Near its top, each side post of a serving robot steps inward by 17 mm to meet a narrower arch. This piece makes the step within 125 mm. Below, it continues a sawn aluminium channel, 70 mm deep and 25 mm wide, open to the outside, with sides tapering by 1.5 degrees; a tapped plate inside joins them with M5 screws 15 mm above the joint. Above, the legs of a steel crossbar lie inside it, with M5 threads at 85 and 105 mm. All these screws sit 16 mm either side of the middle, with their heads in the inner face. A plastic skin closes the cable channel and is held by one 3.5 mm screw at 85 mm. A push on the screen above brings 17 N m fore and aft. Left and right posts each take one: 4,000 a year.

A channel with a sideways step can't be extruded, and bending a finished channel would buckle its cheeks. At 4,000 a year a small die pays, so I cast it in A380 with the same section as the post: a 5 mm web and cheeks of about 3 mm.

The step runs at 30 degrees and takes 42 mm of height with its bends, which have 24 mm radius along the middle line, so cables and skin follow it without a kink. It begins 30 mm above the joint and leaves a straight length for the splice plate below and another for the crossbar's legs above.

The channel opens outward and its sides taper, so the core draws straight out. The two end faces lean by 1 degree for the same reason. The piece is symmetrical fore and aft, so turned round it fits the other post, and one die serves both. Screw holes are drilled and countersunk after casting, then it is powder-coated.

CAD program (OpenSCAD, mm):

```openscad
// Upright knee, as it sits on the right post. z runs up the post from the top of
// the robot's base, so the joint below lies at z = 616; x runs outward from the
// robot's middle.

$fn = 96;
eps = 0.01;

DRAFT = 1;
CLEAR = [[3.5, 3.9], [5, 5.5]];  // ISO 273 medium
SINK_D = [[3.5, 7], [5, 11.2]];  // ISO 7050, ISO 10642
WIDTH = 480;
STEP = 17;
UPRIGHT_W = 29;
UPRIGHT_D = 70;
TRIM_T = 4;
WEB = 5;
CHEEK = 3;
EDGE_R = 9;
WIDE_X = (WIDTH - UPRIGHT_W) / 2;
NARROW_X = WIDE_X - STEP;
CRANK_ANGLE = 30;
CRANK_R = 24;
HIGH_CRANK = 652;
CRANK_RUN = STEP / tan(CRANK_ANGLE);
UPRIGHT_TOP = 616;
CRANK_TOP = 741;
SCREW_Y = 16;
SPLICE_ROW = 15;
CROSSBAR_ROWS = [701, 721];
TRIM_SCREW = 701;

function middle_x(s) = s <= HIGH_CRANK ? WIDE_X : NARROW_X;
function inner_x(s) = middle_x(s) - UPRIGHT_W / 2;

// Stations along the middle of the mast: x, z, lean.
function mast_line(start, end) =
    let (n = ceil($fn / 8), reach = CRANK_R * tan(CRANK_ANGLE / 2))
    [
        [WIDE_X, start, 0],
        for (i = [0 : n]) let (a = CRANK_ANGLE * i / n)
            [WIDE_X - CRANK_R * (1 - cos(a)),
             HIGH_CRANK - reach + CRANK_R * sin(a), a],
        for (i = [n : -1 : 0]) let (a = CRANK_ANGLE * i / n)
            [NARROW_X + CRANK_R * (1 - cos(a)),
             HIGH_CRANK + CRANK_RUN + reach - CRANK_R * sin(a), a],
        [NARROW_X, end, 0]
    ];

module along_mast(section, start, end) {
    line = mast_line(start, end);
    m = len(section);
    last = len(line) - 1;
    polyhedron(
        points = [
            for (p = line, q = section)
                [p[0] + q[0] * cos(p[2]), q[1], p[1] + q[0] * sin(p[2])]
        ],
        faces = [
            [for (j = [m - 1 : -1 : 0]) j],
            for (i = [0 : last - 1], j = [0 : m - 1])
                let (a = i * m + j, b = i * m + (j + 1) % m)
                each [[a, b, b + m], [a, b + m, a + m]],
            [for (j = [0 : m - 1]) last * m + j]
        ],
        convexity = 6
    );
}

// The outside of the grey channel (share 0) or its inside (1), from rim to rim.
function channel(share, past = 0) =
    let (
        back = share * WEB - UPRIGHT_W / 2,
        rim = UPRIGHT_W / 2 - TRIM_T + past,
        half = UPRIGHT_D / 2 - share * CHEEK,
        slope = 1.5 + share,
        low = half - (rim - back) * tan(slope),
        r = EDGE_R - share * (EDGE_R - 5),
        arc_y = low + r * tan(slope) - r / cos(slope),
        n = ceil($fn / 4)
    )
    [
        [rim, -half],
        for (i = [0 : n]) let (a = 270 - slope - (90 - slope) * i / n)
            [back + r + r * cos(a), -arc_y + r * sin(a)],
        for (i = [0 : n]) let (a = 180 - (90 - slope) * i / n)
            [back + r + r * cos(a), arc_y + r * sin(a)],
        [rim, half]
    ];

// A countersunk screw hole in the inner face.
module screw_hole(y, s, d) {
    hole_r = lookup(d, CLEAR) / 2;
    sink_r = lookup(d, SINK_D) / 2;
    translate([inner_x(s), y, s])
        rotate([0, 90, 0])
            rotate_extrude()
                polygon([
                    [0, -eps],
                    [sink_r + eps, -eps],
                    [hole_r, sink_r - hole_r],
                    [hole_r, WEB + 1],
                    [0, WEB + 1]
                ]);
}

module drill_mast() {
    for (s = concat([UPRIGHT_TOP + SPLICE_ROW], CROSSBAR_ROWS), way = [-1, 1])
        screw_hole(way * SCREW_Y, s, 5);
    screw_hole(0, TRIM_SCREW, 3.5);
}

// The room between a casting's two ends, which lean by the draft.
module cast_length(start, end) {
    rim = UPRIGHT_W / 2 - TRIM_T;
    rotate([90, 0, 0])
        linear_extrude(2 * UPRIGHT_D, center = true)
            polygon([
                [middle_x(start) + rim - 70, start + 70 * tan(DRAFT)],
                [middle_x(start) + rim + 40, start - 40 * tan(DRAFT)],
                [middle_x(end) + rim + 40, end + 40 * tan(DRAFT)],
                [middle_x(end) + rim - 70, end - 70 * tan(DRAFT)]
            ]);
}

module cast_body(start, end, share) {
    along_mast(channel(share, share), start - 2, end + 2);
}

module knee_casting() {
    difference() {
        intersection() {
            cast_body(UPRIGHT_TOP, CRANK_TOP, 0);
            cast_length(UPRIGHT_TOP, CRANK_TOP);
        }
        cast_body(UPRIGHT_TOP - 1, CRANK_TOP + 1, 1);
    }
}

difference() {
    knee_casting();
    drill_mast();
}
```
